Six identical posts hold two decks of a small drone apart.

- The facing deck surfaces are 28 mm apart and parallel.
- Each deck is 3 mm thick, with a 3.2 mm hole on the post's axis. M3 screws come in from outside and reach 5 mm past the deck at either end.
- The upper deck carries a camera that presses down with up to 85 N. A bad landing may put all of it on one post.
- The decks are taken apart for repairs, so the threads see repeated use.
- Keep it light: 900 are needed a year.

The post is cut from 6 mm aluminium bar, turned to 28 mm and tapped M3 at both ends. Steel would hold threads better but weigh nearly three times as much, and the load doesn't need it. Around the thread, 21 mm² of metal remains, so 85 N on one post gives 4 MPa.

Six millimetres leaves a 1.5 mm wall outside the thread. Each thread is 7 mm deep, 2 mm more than the screw uses, so the screw clamps the deck before it runs out of thread. The drill goes to 9.5 mm to give the tap room. That leaves 9 mm solid in the middle, and the two screws can never meet. The 0.3 mm chamfers keep burrs off the deck faces.

CAD program (build123d, mm):

```python
"""Short standoff."""

from build123d import *

TAP_DEPTH, TAP_DRILL_DEPTH = 7, 9.5  # blind M3 holes
EDGE = 0.3  # chamfer on the outer rim of each end
SHORT_STANDOFF = 28
STANDOFF_D = 6
LOW = (Align.CENTER, Align.CENTER, Align.MIN)
FLIP = Rot(180, 0, 0)


def rounded(corners, plane=Plane.XY):
    """A polygon from corners (x, y, radius)."""
    with BuildSketch(plane) as sketch:
        Polygon(*[corner[:2] for corner in corners], align=None)
        for x, y, radius in corners:
            if radius:
                fillet(sketch.vertices().sort_by_distance((x, y, 0))[0], radius)
    return sketch.sketch


def section(points):
    """Half the section of a turned piece, from corners (radius, z)."""
    return rounded([(r, z, 0) for r, z in points], Plane.XZ)


def tapped(d=3, pitch=0.5, depth=TAP_DEPTH, drilled=TAP_DRILL_DEPTH):
    """The room of a blind tapped hole that runs down from z = 0."""
    core = (d - pitch) / 2
    with BuildPart() as hole:
        revolve(section([(0, 0), (d / 2, 0), (d / 2, -depth), (core, -depth), (core, -drilled + 0.6 * core), (0, -drilled)]), Axis.Z)
    return hole.part


length = SHORT_STANDOFF

with BuildPart() as post:
    Cylinder(STANDOFF_D / 2, length, align=LOW)
    chamfer(post.edges().filter_by(GeomType.CIRCLE), EDGE)
    with Locations(FLIP, Pos(0, 0, length)):
        add(tapped(), mode=Mode.SUBTRACT)

result = post.part
```
